For a spring-applied holding brake in a motor, 4,000 a year: the part that turns with the shaft and is clamped between two flat steel rings of 66 mm bore when the power fails. Six springs press with 1,104 N in all, and 22 N m must hold even when the part is worn. It rides on a steel hub with 30 teeth of module 2, 64 mm over the tips, and slides along it when the brake opens. Three fixed posts stand round it, their inner sides 54 mm from the axis. The space between the rings is set for a thickness of 6 mm, and any error there changes the air gap of 0.2 mm. The hub is pushed in blind at assembly.

Friction radius is the cheap way to torque, so the disc goes out to 106 mm and stays 1 mm clear of the posts. From the rings' 33 mm bore radius to 53 mm the mean radius is 44 mm. At a friction of only 0.25 that gives 2 x 0.25 x 1,104 x 0.044 = 24 N m, a little less as the springs relax with wear.

The whole disc is a phenolic friction compound, hot pressed with its teeth, so there is no lining to come loose. Pressure on the faces is only 0.2 MPa. Pressing can't hold the thickness closely enough for the air gap, so both faces are turned to 6 ± 0.04 mm.

The tooth spaces are widened by 0.1 mm for sliding. A 1.5 mm chamfer on the teeth at both faces helps them onto the hub.

The model, in build123d:

```python
"""Friction disc."""

import math
from build123d import *

LEAD = 0.5
DISC_T = 6
DISC_D = 106
SPLINE_MODULE, SPLINE_TEETH, SPLINE_PLAY = 2, 30, 0.1
DISC_LEAD = 1.5


def polar(r, angle):
    return r * math.cos(math.radians(angle)), r * math.sin(math.radians(angle))


def outline(points, plane=Plane.XY):
    """A polygon; a corner's third number is its radius."""
    with BuildSketch(plane) as sketch:
        with BuildLine():
            Polyline(*[p[:2] for p in points], close=True)
        make_face()
        for x, y, r in [p for p in points if len(p) == 3]:
            fillet(sketch.vertices().sort_by_distance((x, y, 0))[0], r)
    return sketch.sketch


def section(points):
    """Half a section (radius, z), to be revolved."""
    return outline(points, Plane.XZ)


def bush_section(d, bore, length, lead=LEAD, edge=None):
    """A ring's section with all four edges broken: the bore's two by lead, the outer two by edge if it is given."""
    r, b, edge = d / 2, bore / 2, edge or lead
    return [(b + lead, 0), (r - edge, 0), (r, edge), (r, length - edge), (r - edge, length), (b + lead, length), (b, length - lead), (b, lead)]


def gear_outline(module, teeth, shift=0, thinner=0, tip=1, root=1.25):
    """Involute teeth of 20 degrees, one of them on +x: for each flank its points from root to tip."""
    pitch, angle = module * teeth / 2, math.radians(20)
    base, r_tip, r_root = pitch * math.cos(angle), pitch + module * (tip + shift), pitch - module * (root - shift)
    involute = lambda a: math.tan(a) - a
    thick = (module * (math.pi / 2 + 2 * shift * math.tan(angle)) - thinner) / (2 * pitch) + involute(angle)
    start = max(base, r_root)
    radii = [start + (r_tip - start) * (k / 4) ** 1.5 for k in range(5)]
    flank = [(r, math.degrees(thick - involute(math.acos(base / r)))) for r in radii]
    return ([(r_root, flank[0][1])] if r_root < base else []) + flank


def gear(module, teeth, z=0, **form):
    flank = gear_outline(module, teeth, **form)
    step, straight = 360 / teeth, len(flank) - 5
    with BuildSketch(Plane.XY.offset(z)) as sketch:
        with BuildLine():
            for k in range(teeth):
                up, down = [[polar(r, k * step + side * a) for r, a in flank] for side in (-1, 1)]
                for side in (up, down):
                    Spline(*side[straight:])
                    if straight:
                        Line(*side[:2])
                RadiusArc(up[-1], down[-1], -flank[-1][0])
                RadiusArc(down[0], polar(flank[0][0], (k + 1) * step - flank[0][1]), -flank[0][0])
        make_face()
    return sketch.sketch


DISC_TEETH = dict(thinner=-SPLINE_PLAY, tip=1.2, root=1)
DISC_BORE = SPLINE_MODULE * (SPLINE_TEETH - 2)


def disc_outline(z=0):
    with BuildSketch(Plane.XY.offset(z)) as sketch:
        Circle(DISC_D / 2)
        add(gear(SPLINE_MODULE, SPLINE_TEETH, **DISC_TEETH), mode=Mode.SUBTRACT)
    return sketch.sketch


with BuildPart() as disc:
    extrude(disc_outline(), DISC_T)
    revolve(section(bush_section(DISC_D + 2, DISC_BORE - 0.2, DISC_T, DISC_LEAD + 0.1, LEAD)), Axis.Z, mode=Mode.INTERSECT)

result = disc.part
```
